At the right end of a laser cutter's crossbeam, a pleated bellows must be held still while its other end follows the carriage. Datum: the bellows' end plane (x = 0, outward positive), the beam's front face (y = 0, rear positive), the beam's underside (z = 0).

1. Bellows: from y = -72 to 125, top at z = 190, pleats 16 deep. It is taped on and must pull off for service.
2. Beam: rear face at y = 108. Along its bottom, lips stand out 17 mm on both sides, up to z = 10. A ridge 2.5 mm high runs along the front face at z = 30 to 35.
3. M4 threads in the beam at x = 15: front face at z = 98 and 118, rear face at z = 60.
4. A turning coupling, 40 mm diameter, lies at y = 67.5, z = 132.
5. The frame is fitted from above, with beam and screw drive already in place.
6. Behind, a bracket begins at y = 125.
7. 120 a year.

Fitting from above decides the shape: a frame open at the bottom, which drops over the beam and its drive. It is laser cut from 1.52 mm DC01, folded and powder coated.

The opening clears the beam's faces by 4 mm, and so the ridge by 1.5 mm. It ends at z = 164, 12 mm above the coupling. Over it a 26 mm bar holds the tape, wider than the 16 mm pleats. The front leg is 68 mm wide. The rear leg has only 12 mm, as it must fit between the beam and the bracket. Both legs stop 4 mm above the beam's lips.

Two tabs, each 40 mm high, fold outward from the opening's edges and, once screwed down, lie flat on the beam's front and rear faces. Two M4 screws hold the front tab and one the rear. Their holes are 5.5 mm, so the frame can be squared to the bellows before tightening.

The tabs stand 108.5 mm apart, 0.5 mm more than the beam's width. At exactly 108 mm, powder about 0.08 mm thick on each makes the gap 0.16 mm too narrow, before any error in the folds, so that the frame must be forced on and scrapes the beam. The rear tab therefore lies at y = 108.5, which leaves 0.34 mm for errors in the folds; its screw then draws the slender rear leg in.

The part in FreeCAD (millimetres):

```python
"""X end frame right, drawn in the machine's coordinates: the brief's datum lies at x = 342, y = 140, z = 660."""

import math

import FreeCAD as App
import Part
from FreeCAD import Vector

SHEET = 1.52
WIDE_CLEARANCE = {4: 5.5, 5: 6.6, 6: 7.6}  # in folded and welded sheet
RAIL_20_TOP = 30
BEAM_Y = (140, 248)
BEAM_Z = 660
BEAM_TOP = 800
LIP = 17
UPRIGHT_Y = (BEAM_Y[0] - LIP, BEAM_Y[1] + LIP)
CARRIAGE_Z = BEAM_TOP + RAIL_20_TOP
X_BELLOWS_Y = (68, 265)
X_BELLOWS_Z = (660, 850)
X_BELLOWS_END = 342
REAR_LEG_Z = 680
TAB_PLAY = 0.5  # lets the coated frame drop over the beam; the rear screw draws it in
REAR = Vector(0, 1, 0)
FRONT = Vector(0, -1, 0)


def facing(way, points):
    """Places with the way they point: where screw heads bear, or holes begin."""
    return [(Vector(*p), way) for p in points]


def holes(shape, places, d, depth):
    return shape.cut([Part.makeCylinder(d / 2, depth, p, way * -1) for p, way in places])


def outline(points):
    """A closed outline; a third number rounds that square corner."""
    corners = []
    for before, point, after in zip(points[-1:] + points[:-1], points, points[1:] + points[:1]):
        p = Vector(point[0], point[1], 0)
        if len(point) == 3:
            r = point[2]
            a = (Vector(before[0], before[1], 0) - p).normalize()
            b = (Vector(after[0], after[1], 0) - p).normalize()
            corners.append((p + a * r, p + (a + b) * (r * (1 - math.sqrt(0.5))), p + b * r))
        else:
            corners.append((p,))
    edges = []
    for corner, following in zip(corners, corners[1:] + corners[:1]):
        if len(corner) == 3:
            edges.append(Part.Arc(*corner).toShape())
        edges.append(Part.LineSegment(corner[-1], following[0]).toShape())
    return Part.Face(Part.Wire(edges))


def window(u, v, radius):
    return outline([(u[0], v[0], radius), (u[1], v[0], radius), (u[1], v[1], radius), (u[0], v[1], radius)])


def prism(axis, sketch, span):
    """The sketch, drawn in the two other coordinates, extruded along that axis."""
    if axis == "x":
        way = Vector(1, 0, 0)
        turn = App.Rotation(Vector(1, 1, 1), 120)  # x to y, y to z, z to x
    else:
        way = Vector(0, 0, 1)
        turn = App.Rotation()
    sketch.Placement = App.Placement(way * min(span), turn)
    return sketch.extrude(way * abs(span[1] - span[0]))


def folded(points, t=SHEET, r=None):
    """Section of a folded sheet: the metal lies to the left of the line through the points."""
    r, line = r or t, [Vector(p[0], p[1], 0) for p in points]
    normals = [Vector(0, 0, 1).cross(b - a).normalize() for a, b in zip(line, line[1:])]
    near, far = [], []
    for p, a, b in zip(line, [normals[0], *normals], [*normals, normals[-1]]):
        q, turn = p + (a + b) * (t / (1 + a.dot(b))), a.cross(b).z
        radii = ((), ()) if abs(turn) < 1e-6 else ((r + t,), (r,)) if turn > 0 else ((r,), (r + t,))
        near.append((p.x, p.y, *radii[0]))
        far.append((q.x, q.y, *radii[1]))
    return outline(near + far[::-1])


X_FRAME_BOLTS = (facing(FRONT, [(X_BELLOWS_END + 15, BEAM_Y[0] - SHEET, z) for z in (758, 778)])
                 + facing(REAR, [(X_BELLOWS_END + 15, BEAM_Y[1] + TAB_PLAY + SHEET, 720)]))


def make_x_end_frame_right():
    x, (front, rear), bend = X_BELLOWS_END, BEAM_Y, 2 * SHEET
    plate = prism("x", window((X_BELLOWS_Y[0], UPRIGHT_Y[1] - 1), (REAR_LEG_Z - 6, X_BELLOWS_Z[1]), 2), (x, x + SHEET))
    plate = plate.cut(prism("x", window((front - bend - 1, rear + bend + 1), (BEAM_Z, CARRIAGE_Z - 6), 3), (x, x + SHEET)))
    front_tab = prism("z", folded([(x + 25, front), (x, front), (x, front - 10)]), (748, 788))
    rear_tab = prism("z", folded([(x, rear + 10), (x, rear + TAB_PLAY), (x + 25, rear + TAB_PLAY)]), (700, 740))
    plate = plate.fuse([front_tab, rear_tab]).removeSplitter()
    return holes(plate, X_FRAME_BOLTS, WIDE_CLEARANCE[4], SHEET)


result = make_x_end_frame_right()
Part.show(result)
```
